Four cables run from the turbine's spear drive to a junction box, and there is nothing to tie them to on the last stretch. Please design that support.

It starts from the upstream edge of a steel plate, 10 mm thick, that stands upright beside the spear's rod. The plate's middle is 190 mm from the rod's axis, and its edge is straight from 33 mm above the axis to 161 below. Distances upstream count from this edge.

Three cables of 5.6 mm enter the box 5 mm above, 19 below and 43 below the axis. The 10 mm motor cable enters 139 below; its last clip is 313 upstream and 25 below. No cable may hang free for more than 265 mm.

A pin on the rod travels between 8 and 83 upstream and sticks out 145 mm from the axis. Fitters reach the rod's packing through a window behind, which runs to 168 upstream and 68 above and below the axis. The cables weigh under 1 kg. 40 a year.

The cables need something to be tied to on their way past a window that must stay open. A plate would cover it, so this is a U of 8 mm round bar in S235. It is bent twice, welded to the plate's edge by both ends, and painted.

The legs lie 20 mm above and 130 mm below the rod's axis. The upper one is close to the entries of the three thin cables, the lower one to that of the motor cable. Between them 142 mm stay open for hands and spanners.

The U reaches 187 mm upstream. A first tie 158 mm out leaves the motor cable about 200 mm from its last clip, where without the bow it would hang free for more than 313 mm.

In line with the plate's middle, the bar stays 41 mm outside the moving pin. The bends have a radius of 16 mm, and as the U is closed, no bar end sticks out to catch a sleeve or cable.

CAD program (OpenSCAD, mm):

```openscad
// Cable bow. Welded to the plate's upstream edge, it carries the spear's four cables past the window and the rod's moving pin.
// X runs upstream, and the plate's edge is at x = 1657; Y is up from the height of the rod's axis; z = 0 is the plate's middle.

$fn = 96;

TIE_MARGIN = 5;
BOW_UPS = [20, -130];
BOW_END = 1840;
JUNCTION_AT = [1591, -70];
JUNCTION = [122, 220, 60];
LACING_D = 8;
LACING_BEND = 16;
TIE_END = JUNCTION_AT[0] + JUNCTION[0] / 2 + TIE_MARGIN;

eps = 0.01;
bend_x = BOW_END - LACING_BEND;
bend_ys = [BOW_UPS[0] - LACING_BEND, BOW_UPS[1] + LACING_BEND];

module leg() {
    rotate([0, 90, 0])
        cylinder(d = LACING_D, h = bend_x - TIE_END + eps);
}

module bend() {
    rotate_extrude(angle = 90)
        translate([LACING_BEND, 0])
            circle(d = LACING_D);
}

union() {
    for (y = BOW_UPS)
        translate([TIE_END, y, 0])
            leg();

    translate([bend_x, bend_ys[0], 0])
        bend();
    translate([bend_x, bend_ys[1], 0])
        rotate([0, 0, -90])
            bend();

    translate([BOW_END, bend_ys[1] - eps, 0])
        rotate([-90, 0, 0])
            cylinder(d = LACING_D, h = bend_ys[0] - bend_ys[1] + 2 * eps);
}
```
